- Journal on which one wing of a tunnel glider swings through 25°.
- Datum: the wing bar's underside, measured downward.
- Above the datum: a brass nut, M3, 5 mm across, its face level with the bar.
- Below: an acetal bush with a bore of 4.97 mm, from 0 to 7.9 mm, pressed into a frame whose underside is at 8.0 mm. The bush's hole in the frame is 7.5 mm.
- The air lifts the wing with 1.4 N, about 80 mm from the axis. The pin must keep the wing from rising or tilting, yet never clamp it.
- The wing must come off from below with a hand tool.
- Four a year.

The wing has to be held firmly to the pin while the pin turns freely in the frame. So the pin is a turned brass sleeve with a head, and an M3 screw through its 3.1 mm bore clamps it to the nut, metal on metal.

The shank is 8.1 mm long, 0.1 mm more than the distance to the frame's underside. However tight the screw, the wing keeps that play. The shank's diameter is 4.94 mm, 0.03 mm under the bore.

The head, 10 mm across and 2 mm thick, reaches past the bush onto the frame and takes the lift. Bending is 1.4 N x 80 mm / 10 mm³ = 11 MPa, low for brass. With the screw out, the pin drops and frees the pivot.

CAD program (CadQuery, mm):

```python
"""Pivot pin. The wing's journal: its screw clamps it to the nut in the wing, metal on metal, and frees the wing from below.

Its origin is the middle of the head's upper face, 8.1 mm below the wing bar's underside; z points up, toward the nut."""

import cadquery as cq

PLATE = 2.5  # white acrylic of the airplane
LAMINATE = 1.5
BAR_LAMINATE = 3
FRAME_LAMINATE = 4
M3_CLOSE = 3.1
DECK_TOP = 40
DECK_UNDER = DECK_TOP - PLATE
WING_TOP = DECK_UNDER - 0.5  # the wing roots swing under the deck
WING_UNDER = WING_TOP - PLATE
PIN_CHAMFER = 0.3
PIVOT_D = 5
PIVOT_HEAD_D = 10
PIVOT_HEAD = 2
PIVOT_PLAY = 0.1
BUSH_FLANGE = 4
BUSH_PLAY = 0.06  # on the pivot pin; half of it closes as the bush is pressed in
SPAR_UNDER = WING_UNDER - LAMINATE
BAR_UNDER = SPAR_UNDER - BAR_LAMINATE  # the wing bar's underside
FRAME_TOP = BAR_UNDER - BUSH_FLANGE
FRAME_UNDER = FRAME_TOP - FRAME_LAMINATE
PIVOT_L = BAR_UNDER - FRAME_UNDER + PIVOT_PLAY
flange_d = PIVOT_HEAD_D
flange = PIVOT_HEAD
d = PIVOT_D - BUSH_PLAY
length = PIVOT_L
bore = M3_CLOSE

result = (
    cq.Workplane("XY")
    .circle(flange_d / 2)
    .extrude(-flange)
    .faces(">Z")
    .workplane()
    .circle(d / 2)
    .extrude(length)
    .faces(">Z")
    .edges()
    .chamfer(PIN_CHAMFER)
    .faces(">Z")
    .workplane()
    .hole(bore)
)
```
